A parked orchard machine needs a prop under the outer end of its sliding beam. The prop swings 90° about a pivot, from lying along the beam to upright, and is locked in both positions.

Measured from the pivot, with the prop upright:
- Beam's flat underside: 30 mm above.
- Two cheeks hold it, 42 mm apart inside. The pivot screw has a 10 mm shoulder.
- A 10 mm locking pin crosses the cheeks 45 mm below; when folded, it enters the same hole in the prop.
- A 5 mm foot plate with a 12 mm hole in its middle is welded underneath, with the ground at 205 mm.

It carries up to 1,060 N and lives in mud and wet grass. Output is 100 a year.

A 40 × 40 × 2.5 mm square tube in S235 fits between the cheeks with 1 mm each side. Its flat walls give the pins two supports: 1,060 / (2 × 2.5 × 10) = 21 MPa if one pin takes everything.

The top end needs care. Cut square at 25.5 mm above the pivot, its corner would swing on a radius of √(20² + 25.5²) = 32.4 mm and strike the beam, 30 mm away. A 12° mitre lowers the corner that passes under the beam to a radius of 29.2 mm. The taller side only reaches its height at the end of the swing, 0.25 mm under the beam.

The lower end is square, 200 mm below the pivot, for the foot plate. Both cross holes are drilled straight through at 10.2 mm.

It is sawn, drilled and tumbled, then galvanised with its foot, so that the inside is protected too; the open top and the foot plate's hole let zinc and water run. About 0.07 mm of zinc a side narrows the cross holes to 10.2 − 2 × 0.07 = 10.06 mm, too tight for 10 mm pins that must also pass both cheeks, so the 10.2 mm drill is run through them again after galvanising.

The model, in CadQuery:

```python
"""Stand."""

import math
import cadquery as cq

LEG_D = 42.4
SKID_Z = 62
LEG_DROP = 156
PARKED_Z = SKID_Z - LEG_DROP - LEG_D / 2
STAND_Z = 90
STAND_W = 40
STAND_T = 2.5
STAND_HEEL, STAND_MITRE = 25.5, 12  # its top end: height above the pivot on the tube's axis, and mitre; upright, it stays just under the beam
STAND_FOOT_T = 5
STAND_LOCK = 45
STAND_HOLE = 10.2


def sin(a):
    return math.sin(math.radians(a))


def cos(a):
    return math.cos(math.radians(a))


def bar(width, radius):
    return (
        cq.Workplane("XY", origin=(0, 0, -STAND_L))
        .rect(width, width)
        .extrude(STAND_L + STAND_W)
        .edges("|Z")
        .fillet(radius)
    )


STAND_L, STAND_HOLES = STAND_Z - PARKED_Z - STAND_FOOT_T, (0, -STAND_LOCK)

mitre = cq.Plane(
    origin=(0, 0, STAND_HEEL),
    xDir=(cos(STAND_MITRE), 0, -sin(STAND_MITRE)),
    normal=(sin(STAND_MITRE), 0, cos(STAND_MITRE)),
)
above = cq.Workplane(mitre).rect(2 * STAND_W, 2 * STAND_W).extrude(STAND_W)
holes = (
    cq.Workplane("XZ")
    .pushPoints([(0, z) for z in STAND_HOLES])
    .circle(STAND_HOLE / 2)
    .extrude(STAND_W, both=True)
)

stand = (
    bar(STAND_W, 2 * STAND_T)
    .cut(bar(STAND_W - 2 * STAND_T, STAND_T))
    .cut(above)
    .cut(holes)
)

result = stand
```
